Background: in a two-jaw gripper, this part turns the piston's 25 mm stroke along z into 25 mm of travel for each jaw, both ways. Heights are from the robot face, jaws shut.

- Each jaw has a slot at 45°, 29.6 wide and 8.06 thick, behind lips 18.6 apart and 7.7 thick. Its outer face passes through x ±25, z 112.5. The jaws' undersides lie at z 104.5.
- A bush of 24 bore, z 69 to 89, guides the part; a rubber ring below it seals on it and is fitted first.
- The piston seats at z 25, with two flats 21 apart up to z 29 and a round 24 bore above. An M12 screw reaches from below to z 69.
- Pocket around the head: 98 x 32, floor z 89.5. A cover lies 26 above the slots' z 112.5.
- Pull: 6,100 N shut, 7,300 N open, at times all on one jaw.
- 10 million cycles; 600 a year.

Sliding under load at three places asks for a hard skin on a tough core: 16MnCr5, milled, case-hardened and ground.

The head is a roof 90 long and 29 wide with 45° slopes, which give the 1:1 ratio. A groove on either side of each slope leaves a T-slide 8 thick on a 15 neck, so the wedge can pull as well as push. Shut, only 11.3 mm of slope overlaps the jaw, with 3.7 mm of bearing a side: 3,050 × √2 / (2 × 3.7 × 11.3) = 52 MPa, or 103 on one jaw alone.

The slides' roots have R1.5 and the rod meets the head in R1, because the pull can bend both. The slides' edges are chamfered to clear the lips' roots.

The rod is 23.95 in its 24 bush. It ends in a tang with two flats that keep the piston from turning. The tang runs out in a radius, over which the rubber ring slides unharmed.

CAD program (build123d, mm):

```python
"""Wedge hook."""

from collections import namedtuple
from math import cos, radians, sin, tan
from build123d import *

Thread = namedtuple("Thread", "d pitch core")
M12 = Thread(12, 1.75, 10.2)
RUN_OUT = 3  # pitches of core hole beyond a blind thread
LEAD_IN, SMALL_LEAD_IN = 0.5, 0.3
ROD_D = 24
ROD_PLAY = 0.05
WEDGE_ANGLE = 45
WEDGE_Z, WEDGE_TOP_Z = 90, 112.5
WEDGE_LENGTH, WEDGE_TOP_LENGTH, WEDGE_WIDTH = 90, 50, 29
SLIDE_THICK, SLIDE_GROOVE, NECK_WIDTH = 8, 8, 15
SLIDE_ROOT = 1.5  # the radius at the roots of the slides and of the jaws' lips, which carry the grip
SLIDE_CHAMFER = SLIDE_ROOT
TOE_LEAD_IN = 1.5  # across the slot; in thickness, the head's flat underside tapers each slide to a quarter
ROD_Z, ROD_THREAD_DEPTH = 25, 47
ROD_ROOT = 1  # the radius between rod and head, which stays above the bush
TANG_D, TANG_FLATS, TANG_LENGTH, TANG_RUN_OUT, TANG_PLAY = 23, 21, 4.5, 5, 0.06
DOWN = (0, 0, -1)
REAR = (0, 1, 0)
STANDING, HANGING = (Align.CENTER, Align.CENTER, Align.MIN), (Align.CENTER, Align.CENTER, Align.MAX)
SLOPE = Plane((WEDGE_TOP_LENGTH / 2, 0, WEDGE_TOP_Z), (sin(radians(WEDGE_ANGLE)), 0, -cos(radians(WEDGE_ANGLE))),
              (cos(radians(WEDGE_ANGLE)), 0, sin(radians(WEDGE_ANGLE))))
ACROSS_SLOPE = Plane(SLOPE.origin, REAR, SLOPE.x_dir)


def holes(spots, face, d, depth, lead_in=0.0):
    """Round holes at spots, into a face that looks the given way."""
    with Locations(*[Plane(spot, z_dir=face) for spot in spots]):
        Cylinder(d / 2, depth, align=HANGING, mode=Mode.SUBTRACT)
        if lead_in:
            Cone(d / 2, d / 2 + lead_in, lead_in, align=HANGING, mode=Mode.SUBTRACT)


def core_depth(thread, depth):
    return depth + RUN_OUT * thread.pitch


def tapped(spots, face, thread, depth, drilled=None, lead_in=SMALL_LEAD_IN):
    """Tapped holes: the thread at its major diameter, and the core hole beyond it."""
    holes(spots, face, thread.d, depth, lead_in)
    holes(spots, face, thread.core, drilled or core_depth(thread, depth))


def wedge_outline():
    """The (x, z) corners of the wedge's head."""
    toe_z = WEDGE_TOP_Z - (WEDGE_LENGTH - WEDGE_TOP_LENGTH) / 2 / tan(radians(WEDGE_ANGLE))
    side = [(WEDGE_LENGTH / 2, WEDGE_Z), (WEDGE_LENGTH / 2, toe_z), (WEDGE_TOP_LENGTH / 2, WEDGE_TOP_Z)]
    return side + [(-x, z) for x, z in reversed(side)]


def wedge_plan():
    """The head seen from above, with the lead-ins of its toes."""
    with BuildSketch() as plan:
        Rectangle(WEDGE_LENGTH, WEDGE_WIDTH)
        chamfer(plan.vertices(), TOE_LEAD_IN)
    return plan.sketch


with BuildPart() as wedge:
    with BuildSketch(Plane.XZ):
        Polygon(*wedge_outline(), align=None)
    extrude(amount=WEDGE_WIDTH / 2, both=True)
    extrude(wedge_plan(), WEDGE_TOP_Z, mode=Mode.INTERSECT)

    # A groove on either side of each slope makes the two T-slides, with round roots and chamfered edges
    neck, side, under, core = NECK_WIDTH / 2, WEDGE_WIDTH / 2, -SLIDE_THICK, -SLIDE_THICK - SLIDE_GROOVE
    for turn in (0, 180):
        with BuildSketch(Rot(Z=turn) * ACROSS_SLOPE.location) as grooves:
            Polygon((neck, under), (neck, core), (side, core), (side, under + SLIDE_CHAMFER), (side - SLIDE_CHAMFER, under), align=None)
            fillet(grooves.vertices().group_by(Axis.X)[0], SLIDE_ROOT)
            mirror(about=Plane.YZ)
        extrude(amount=WEDGE_LENGTH / 2, both=True, mode=Mode.SUBTRACT)

    # The rod, with a round root, cut down at its end to the tang
    with Locations((0, 0, ROD_Z)):
        Cylinder((ROD_D - ROD_PLAY) / 2, WEDGE_Z - ROD_Z, align=STANDING)
    fillet(wedge.edges(Select.LAST).group_by(Axis.Z)[-1], ROD_ROOT)
    with BuildSketch(Plane.XZ):
        with Locations((TANG_D / 2, ROD_Z + TANG_LENGTH + TANG_RUN_OUT)):
            RectangleRounded(3 * TANG_RUN_OUT, ROD_D, TANG_RUN_OUT, align=(Align.MIN, Align.MAX))
    revolve(axis=Axis.Z, mode=Mode.SUBTRACT)
    with BuildSketch(Plane.YZ):
        with Locations(((TANG_FLATS - TANG_PLAY) / 2, ROD_Z + TANG_LENGTH + TANG_RUN_OUT)):
            RectangleRounded(3 * TANG_RUN_OUT, ROD_D, TANG_RUN_OUT, align=(Align.MIN, Align.MAX))
        mirror(about=Plane.YZ)
    extrude(amount=ROD_D, both=True, mode=Mode.SUBTRACT)
    chamfer(wedge.faces().sort_by(Axis.Z)[0].edges(), LEAD_IN)
    tapped([(0, 0, ROD_Z)], DOWN, M12, ROD_THREAD_DEPTH)

result = wedge.part
```
